The carriage of a panel router is a narrow upright steel box: its front plate carries the tool slides, its back plate the bearing blocks. This part closes the box near either end and ties the two plates together. Their inner faces are 188.7 mm apart and both are 1,147 mm high; a 19 mm shelf butts against the part from 750 mm above the foot. The carriage weighs about 900 kg, and one end may have to pass half of that, 4.4 kN, from front to back. A hand must be able to enter the lower part of the box from the end, to clear out chips. Eighty a year.

Shear between two plates is best carried by a flat plate that fills the gap, so this is 12.7 mm S235, laser-cut to 188.7 x 1,147 mm and welded along both long edges and to the shelf.

For the hand there is an upright slot, 90 mm wide and 440 mm long, from 80 to 520 mm above the foot. It stays 230 mm below the shelf, whose weld therefore lies on full plate, and leaves a 49 mm strip along each long edge. The slot's ends are round, which avoids sharp corners in a part that is loaded each time the carriage brakes.

Above and below the slot, 707 mm of full-width plate remains in all: 4,400 / (707 x 12.7) = 0.5 MPa in shear. The thickness serves stiffness and sound welds to the 19 mm plates.

The part in FreeCAD (millimetres):

```python
"""Carriage side."""

import FreeCAD as App
import Part
from FreeCAD import Vector

PLATE_13 = 12.7
PLATE_19 = 19.05
SEAT_CUT = 3
GUIDE_35_TOP = 55
BEAM_X0 = 265
Y_PAD = (57.15, 22.225)
Y_RAIL_X = BEAM_X0 - Y_PAD[1] + SEAT_CUT
BACK_X = Y_RAIL_X - GUIDE_35_TOP + SEAT_CUT
BACK_IN_X = BACK_X - PLATE_19
Z_RAIL_X = -30
FACE_X = Z_RAIL_X - SEAT_CUT
FACE_IN_X = FACE_X + PLATE_19
BOX_W = BACK_IN_X - FACE_IN_X
CARRIAGE_Z = (1225, 2372)
CARRIAGE_H = CARRIAGE_Z[1] - CARRIAGE_Z[0]
CARRIAGE_RIB_H = 600
RIB_SLOT = (440, 90)

plate = Part.makeBox(BOX_W, CARRIAGE_H, PLATE_13)

x = BOX_W / 2
r = RIB_SLOT[1] / 2
y0 = CARRIAGE_RIB_H / 2 - RIB_SLOT[0] / 2
y1 = CARRIAGE_RIB_H / 2 + RIB_SLOT[0] / 2
a = Vector(x - r, y0 + r, 0)
b = Vector(x + r, y0 + r, 0)
c = Vector(x + r, y1 - r, 0)
d = Vector(x - r, y1 - r, 0)
outline = Part.Wire([
    Part.Arc(a, Vector(x, y0, 0), b).toShape(),
    Part.LineSegment(b, c).toShape(),
    Part.Arc(c, Vector(x, y1, 0), d).toShape(),
    Part.LineSegment(d, a).toShape(),
])
slot = Part.Face(outline).extrude(Vector(0, 0, PLATE_13))

result = plate.cut(slot)
Part.show(result)
```
